A 2 t chain hoist is driven by a two-speed induction motor. Its rotor needs a conducting cage.

- The laminated core is 95 mm long and 87.4 mm in finished diameter. It has 58 slots, skewed by one slot pitch from end to end. Each is 1.5 mm wide at 29.9 mm radius and 2.4 mm at 41.9 mm, with round ends and a 1 mm mouth at the surface.
- All slots are to be joined electrically at both ends.
- The stator has a 4-pole and a 16-pole winding, at 50 Hz. The rated load runs at about 1,365 and 275 rpm.
- The motor starts under a hanging load, and brakes it when switched from fast to slow. A clutch limits the torque to 11.8 N m.
- Beyond each core face there is 20 mm of room, round a 55 mm bearing hub.
- The finished rotor must be balanced.
- 3,000 a year.

The cage has to fill 58 narrow, skewed slots and join them at both ends, so it is die-cast straight into the core. Bars and rings become one piece, with no joints to heat up.

A380 conducts less well than pure aluminium. That is wanted here: more resistance gives more torque at high slip, when the motor starts a load or brakes it.

The end rings run from 28 to 43.4 mm radius, so they cover the slots' roots and stay 0.3 mm below the rotor's surface. With four poles a ring carries 1 / (2 sin(360°/58)) = 4.6 times a bar's current. At 8 mm thick its section is about 117 mm², or 4.3 times a bar's 27 mm², so both run at a similar current density.

Ten pegs, 8 mm thick and 10 mm high, stand on each ring. They are cut back on the heavy side to balance the rotor, which leaves the rings whole. The metal enters the die through the front ones.

The balancing sets the pegs' size. One weighs 1.2 g at 35.7 mm radius, which is 42 g mm. Cutting off the five on the heavy side takes about 140 g mm from each ring, and both rings together shift the centre of mass of a rotor of about 4 kg by 70 µm. Grade G 6.3 allows 40 µm at 1,500 rpm, and a cast rotor can start well beyond that. Pegs 4.5 mm thick and 5 mm high would shift it by only 11 µm. The pegs end 18 mm from the core, within the 20 mm of room.

CAD program (build123d, mm):

```python
"""Rotor cage."""

from math import cos, radians, sin, sqrt
from build123d import *

STATOR_BORE = 88
AIR_GAP = 0.3
CORE_FRONT = -92
CORE_BACK = -187
ROTOR_D = STATOR_BORE - 2 * AIR_GAP
END_RING = (28, 43.4, 8)
BARS, BAR_ENDS, BAR_MOUTH = 58, [(29.9, 1.5), (41.9, 2.4)], 1  # radius and width at a bar's root and head
SKEW = 360 / BARS
PEGS = 10
PEG_D = 8
PEG_H = 10


def outline(*corners):
    """A polygon from corners (x, y), (x, y, radius) or (x, y, -chamfer)."""
    if sum(a[0] * b[1] - a[1] * b[0] for a, b in zip(corners, corners[1:] + corners[:1])) < 0:
        corners = corners[::-1]
    with BuildSketch() as shape:
        Polygon(*[c[:2] for c in corners], align=None)
        for x, y, size in (c for c in corners if len(c) == 3):
            (fillet if size > 0 else chamfer)(shape.vertices().sort_by_distance((x, y, 0))[0], abs(size))
    return shape.sketch


def disc(d, mid=(0, 0)):
    with BuildSketch() as shape:
        with Locations(mid):
            Circle(d / 2)
    return shape.sketch


def pad(sketch, start, end, draft=0, mode=Mode.ADD, on=Plane.XY):
    """Extrudes a sketch between two heights over a plane; with draft it narrows toward the end."""
    solid = Solid.extrude_taper(sketch.face(), (0, 0, abs(end - start)), draft) if draft else Solid.extrude(sketch.face(), (0, 0, abs(end - start)))
    add(on.offset(start) * (solid if end > start else solid.mirror(Plane.XY)), mode=mode)


def turned(*corners, mode=Mode.ADD):
    """Revolves an outline of (radius, z) about Z."""
    revolve(Plane.XZ * outline(*corners), Axis.Z, mode=mode)


def circle_of(d, count, start=0, mid=(0, 0)):
    return [(mid[0] + d / 2 * cos(radians(start + 360 * k / count)), mid[1] + d / 2 * sin(radians(start + 360 * k / count))) for k in range(count)]


def rotor_slots(stock=0):
    """Deep, tapered and half open."""
    (root, narrow), (head, wide) = BAR_ENDS
    mouth, rim = BAR_MOUTH / 2, ROTOR_D / 2 + stock
    neck, lip = head + sqrt((wide / 2) ** 2 - mouth ** 2), sqrt(rim ** 2 - mouth ** 2)
    with BuildSketch() as one:
        with BuildLine():
            for s in (-1, 1):
                Line((root, s * narrow / 2), (head, s * wide / 2))
                RadiusArc((head, s * wide / 2), (neck, s * mouth), s * wide / 2)
                Line((neck, s * mouth), (lip, s * mouth))
            ThreePointArc((root, -narrow / 2), (root - narrow / 2, 0), (root, narrow / 2))
            ThreePointArc((lip, -mouth), (rim, 0), (lip, mouth))
        make_face()
    return [Rot(0, 0, 360 * k / BARS) * one.face() for k in range(BARS)]


def skewed(face):
    """It turns by one bar's pitch along the core."""
    return Solid.extrude_linear_with_rotation(Pos(0, 0, CORE_BACK) * face, (0, 0, CORE_BACK), (0, 0, CORE_FRONT - CORE_BACK), SKEW)


def end_rings():
    inner, outer, high = END_RING
    with BuildPart() as part:
        for face, s in ((CORE_FRONT, 1), (CORE_BACK, -1)):
            turned((inner, face), (outer, face), (outer - 0.5, face + s * high, 1), (inner + 1, face + s * high, 1))
            for spot in circle_of(inner + outer, PEGS):  # they are cut back on the heavy side to balance the rotor
                pad(disc(PEG_D, spot), face + s * high, face + s * (high + PEG_H), 3)
    return part.part


with BuildPart() as part:
    add(end_rings())
    add([skewed(bar) for bar in rotor_slots()])

result = part.part
```
